Twelve of these a year stand under the uprights of a 1.9 kg bench robot, one to each upright, and join it to double-sided foam tape, 20 x 25 mm, on a flat base sheet. The upright is a 20 x 20 mm T-slot profile, sawn square, with a slot 6.2 mm wide and 6.1 mm deep in the middle of each side that accepts M5 hammer nuts; one side is free for at least 50 mm above the end. When the robot pushes with 6.5 N at 129 mm above the bench, a foot sees about 12 N down or 3 N up, and it must not let the upright turn or shift.

The loads are small, so location matters more than strength. I print the foot in PETG, sole down, which needs no support.

The sole is 3 mm thick and 24 mm long, so it nearly fills the tape. Two tongues, 5.6 mm wide and 8 mm high, rise into opposite slots with 0.3 mm to spare on each side. They stop the upright from turning on the sole. Their top edges are chamfered by 0.8 mm to find the slots.

Tongues alone would let the upright lift out. A 4 mm tab therefore runs up the free side to 31 mm above the profile's end, with one 5.5 mm hole 20 mm above that end, sunk 1 mm for the screw's head. A single M5 screw into a hammer nut there takes the 3 N of lift.

CAD program (FreeCAD, mm):

```python
"""Foot. The sole's underside lies on z = 0 and the upright's end on z = 3; the tab is toward -y."""

import FreeCAD as App
import Part
from FreeCAD import Vector

CLEAR_M5 = 5.5
PROFILE = 20
HALF = PROFILE / 2
SOLE_T, TAB_T, TAB_H, TAB_HOLE_Z, TAB_SINK_D = 3, 4, 34, 23, 10.5
TONGUE_W, TONGUE_DEEP, TONGUE_H = 5.6, 4, 8
SHEET = 3  # of the tab, left under the screw's head

front = -HALF - TAB_T
sole = Part.makeBox(PROFILE, PROFILE + TAB_T, SOLE_T, Vector(-HALF, front, 0))
tab = Part.makeBox(PROFILE, TAB_T, TAB_H, Vector(-HALF, front, 0))
foot = sole.fuse(tab).removeSplitter()
corners = [e for e in foot.Edges if abs(e.CenterOfMass.y - front) < 0.01 and e.BoundBox.ZLength > 1]
foot = foot.makeChamfer(0.6, corners)

tongues = []  # tongues in the side slots
for x in (-(PROFILE - TONGUE_DEEP - 1) / 2, (PROFILE - TONGUE_DEEP - 1) / 2):
    corner = Vector(x - TONGUE_DEEP / 2, -TONGUE_W / 2, SOLE_T)
    tongue = Part.makeBox(TONGUE_DEEP, TONGUE_W, TONGUE_H, corner)
    top = [e for e in tongue.Edges
           if abs(e.CenterOfMass.z - SOLE_T - TONGUE_H) < 0.01 and e.BoundBox.XLength > 1]
    tongues.append(tongue.makeChamfer(0.8, top))
foot = foot.multiFuse(tongues).removeSplitter()

hole_at = Vector(0, front, TAB_HOLE_Z)
hole = Part.makeCylinder(CLEAR_M5 / 2, TAB_T, hole_at, Vector(0, 1, 0))
sink = Part.makeCylinder(TAB_SINK_D / 2, TAB_T - SHEET, hole_at, Vector(0, 1, 0))
foot = foot.cut(hole.fuse(sink))

result = foot.removeSplitter()
Part.show(result)
```
